Each needle of a wafer probe station sits on a small three-axis positioner, held by a magnet on a steel platen. This part is its foot and carries the first slide. Datum: the platen's face and the magnet's axis; "out" is away from the needle.
- Magnet: 40 across, 8 high, 125 N, standing on the platen.
- Guide rail: 9 wide, 40 long, its seat 14 above the platen. Two M3 screws, 20 apart along it, enter 5.
- Slide: 30 long, on a guide block 29 long. Travel is 6 each way from the middle, with a stop at both ends.
- Adjusting screw: 3 mm, 15 above the rail's seat. Its collar bears 25 out, facing the needle. A spring round the screw, between foot and slide, pulls the collar home with 3 to 12 N.
- The next slide's bed lies 34 above the platen.
- The needle must hold its place to a few micrometres.
- 240 a year, four per station.

Rail, screw and magnet must keep their places to each other, so I mill the foot in one piece from 6061 bar, with the rail's seat and its holes in one set-up.

The floor is 50 x 44 and 8 thick. The magnet sits 2 deep in a pocket below and is glued. That locates it and leaves 6 of metal above, enough for rail screws that enter 5.

At the outer end a wall 4 thick carries the adjusting screw in a 3.2 hole. The collar bears on its outside and the spring on its inside. Their forces cancel, so the spring does not bend the wall. Its inner face, 21 out, is also the slide's outer stop. A 3 mm pin pressed in 22 on the other side of the middle stops the guide block, just clear of the magnet's pocket.

The wall ends 33.5 above the platen, 0.5 below the next slide's bed.

The part in OpenSCAD (millimetres):

```openscad
// Positioner base.

$fn = 96;
eps = 0.01;

PRESS = 0.02;  // what a hole is smaller than the pin pressed into it

// as MGN9C
GUIDE_PITCH = 20;
GUIDE_BLOCK = 29;
GUIDE_HIGH = 10;

FINE_TRAVEL = 12;
LUG = [30, 24];
FINE_T = 10;
BED_WALL = 4;
SLIDE_GAP = 0.5;
BED_IN = (LUG[0] + FINE_TRAVEL) / 2;
BED_OUT = BED_IN + BED_WALL;
BED_FLOOR = -FINE_T / 2 - GUIDE_HIGH;
FINE_AXIS_Z = 29;  // height of the screw, whose knob is at -X
FINE_RAIL = 40;
FINE_STOP = (GUIDE_BLOCK + FINE_TRAVEL + 3) / 2;  // a pin that the guide's block meets
POT_MAGNET = [40, 8];

function row(count, pitch, middle = 0) =
    [for (i = [0 : count - 1]) middle + (i - (count - 1) / 2) * pitch];

function rail_holes(length) =
    row(floor((length - 12) / GUIDE_PITCH) + 1, GUIDE_PITCH);

// A floor for a slide's rail and stop pin, and a wall for its screw.
// The screw runs along X through the origin.
module bed(wide, floor_t) {
    bottom = BED_FLOOR - floor_t;
    top = FINE_T / 2 - SLIDE_GAP;

    difference() {
        union() {
            translate([-BED_OUT, -wide / 2, bottom])
                cube([2 * BED_OUT, wide, floor_t]);
            translate([-BED_OUT, -wide / 2, bottom])
                cube([BED_WALL, wide, top - bottom]);
        }

        // screw
        translate([-BED_OUT - eps, 0, 0])
            rotate([0, 90, 0])
                cylinder(d = 3.2, h = BED_WALL + 2 * eps);

        // rail
        for (x = rail_holes(FINE_RAIL))
            translate([x, 0, bottom - eps])
                cylinder(d = 3, h = floor_t + 2 * eps);

        // stop pin
        translate([FINE_STOP, 0, bottom - eps])
            cylinder(d = 3 - PRESS, h = floor_t + 2 * eps);
    }
}

d = POT_MAGNET[0];
high = POT_MAGNET[1];

difference() {
    translate([0, 0, FINE_AXIS_Z])
        bed(d + 4, 8);
    cylinder(d = d + 0.1, h = high);
}
```
